The sawn end of a bath circulator's lifting grip needs a cover, so that hands don't meet its edges; this one is for the left end, seen from the cabinet looking outward, and 4,000 a year are needed. Given as distances out from the panel and down from the deck's rim, the grip's profile runs through 0/0, 21.5/0, 25.5/13, 28/27.5, 23/27.5, 16.5/7, 12/3.5 and 0/13 mm, rounded to 2 mm except at the panel, and an arc through 22.2/4, 24.9/13 and 27/24.5 mm hollows its outer face. Two holes in the end, 3 mm wide and 6 mm deep, lie 4.6 mm down and 3.8 and 19 mm out, and the deck's edge is 5 mm beyond the end; the cover meets hands and wiping cloths, but carries no lifting load.

With no load to carry, the cover only has to follow the grip's profile and stay on. At 4,000 a year it is injection moulded in ABS, which gives the outline and both pegs in one shot and takes glue well.

The outline is 0.1 mm smaller than the grip's all round, so the cap's edge, once lined up, stays inside the grip's instead of catching a hand. It narrows by 1° towards its outer face, which lets it leave the mould. The rim of that outer face is rounded to 0.2 mm, since a hand would meet a square edge there. The steps at the two ends of the hollow, only 0.3 mm wide at that face, leave no room for a rounding of 0.5 mm.

It is 4 mm thick, close to the width of the profile's narrow neck, and stops 1 mm short of the deck's edge.

Two pegs place it and keep it from turning by more than 0.75°. They are 2.8 mm thick in 3 mm holes, which leaves 0.1 mm all round for glue. With the pegs 15.2 mm apart, that play can swing the cap's lower end, 22.9 mm below them, by 0.2 / 15.2 x 22.9 = 0.3 mm, which is 0.2 mm past the grip's outline. So the cap is lined up with the grip by touch and held there until the glue has set. At 5 mm long they end 1 mm short of the bottom, so that surplus glue doesn't hold the cap off.

CAD program (build123d, mm):

```python
"""Left cap."""

from build123d import *

GRIP = [(0, 0), (21.5, 0), (25.5, -13), (28, -27.5), (23, -27.5), (16.5, -7), (12, -3.5), (0, -13)]  # out from the panel, down from the rim
GRIP_FACE = [(22.2, -4), (24.9, -13), (27, -24.5)]  # lies sunk between two lips
CAP_T = 4
GRIP_PEGS = [(3.8, -4.6), (19, -4.6)]
PEG_D = 3
PEG_L = 5
X = Vector(1, 0, 0)
Z = Vector(0, 0, 1)
UP = (Align.CENTER, Align.CENTER, Align.MIN)


def at(point, way=Z, x_dir=None):
    """A place whose z points along way."""
    return Plane(origin=point, x_dir=x_dir, z_dir=way).location


def grip_section():
    with BuildSketch() as section:
        Polygon(*GRIP[::-1], align=None)
        fillet(section.vertices().filter_by(lambda v: v.X > 0), 2)
        with BuildLine():
            ThreePointArc(*GRIP_FACE)
            Polyline(GRIP_FACE[-1], (30, GRIP_FACE[-1][1]), (30, GRIP_FACE[0][1]), GRIP_FACE[0])
        make_face(mode=Mode.SUBTRACT)
    return section.sketch


side = -1

with BuildPart() as cap:
    with BuildSketch(Plane.YZ):
        add(grip_section())
        offset(amount=-0.1)
    extrude(amount=side * CAP_T, taper=1)
    fillet(cap.faces().sort_by(Axis.X)[0].edges(), 0.2)  # the outer rim, where a hand meets it; the hollow's steps leave no room for more
    with Locations(*[at((0, y, z), X * -side) for y, z in GRIP_PEGS]):
        Cylinder(PEG_D / 2 - 0.1, PEG_L, align=UP)

result = cap.part
```
